- Collects the current of 24 solar strings that stand side by side round a satellite's drum.
- It lies on insulating tape, 12 mm wide, wound on the drum. The tape's outer face is 796.4 mm in diameter.
- Along the drum, 10 mm is free between the glass of the cells and the nearest metal hoop. That hoop's inner face stands 5 mm higher than the tape.
- Each string's 6 mm wide tab is soldered on from outside, one every 15 degrees. One lead leaves inward through the tape.
- Current: 0.22 A per string; at most 5.3 A if all were lit.
- Sunlight and shadow in vacuum, with wide temperature swings. The drum is aluminium, and its true diameter varies a little.
- 16 a year are needed.

Copper solders easily and needs little section. A strip 8 x 1 mm has about 2.7 milliohm over half the drum's circumference, so even 5.3 A loses only 14 mV. Each bar weighs about 0.18 kg.

Eight millimetres fits the 10 mm lane and leaves 2 mm beside the glass. It also leaves 2 mm of tape on either side as insulation. At 1 mm thick the bar stays 4 mm below the hoop and still gives the tabs a firm face to solder to.

I laser-cut the strip and roll it to 796.4 mm inside. It stays an open hoop with a 2 degree gap, about 14 mm. The gap lets it spring onto a drum that is slightly large or small, and lets copper and aluminium grow by different amounts. It also saves a joint: current can reach the lead from either side.

CAD program (CadQuery, mm):

```python
"""Bus bar."""

import cadquery as cq

DRUM_R = 398
BUS_BAR_W, BUS_BAR_T, BUS_BAR_GAP, FILM_T = 8, 1, 2, 0.2  # open strips on polyimide tape; gap in degrees, centred on +X
BAR_FILM_R = DRUM_R + FILM_T

bar = (
    cq.Workplane("XZ")
    .moveTo(BAR_FILM_R, 0)
    .rect(BUS_BAR_T, BUS_BAR_W, centered=False)
    .revolve(360 - BUS_BAR_GAP, (0, 0, 0), (0, 1, 0))
    .rotate((0, 0, 0), (0, 0, 1), BUS_BAR_GAP / 2)
)

result = bar
```
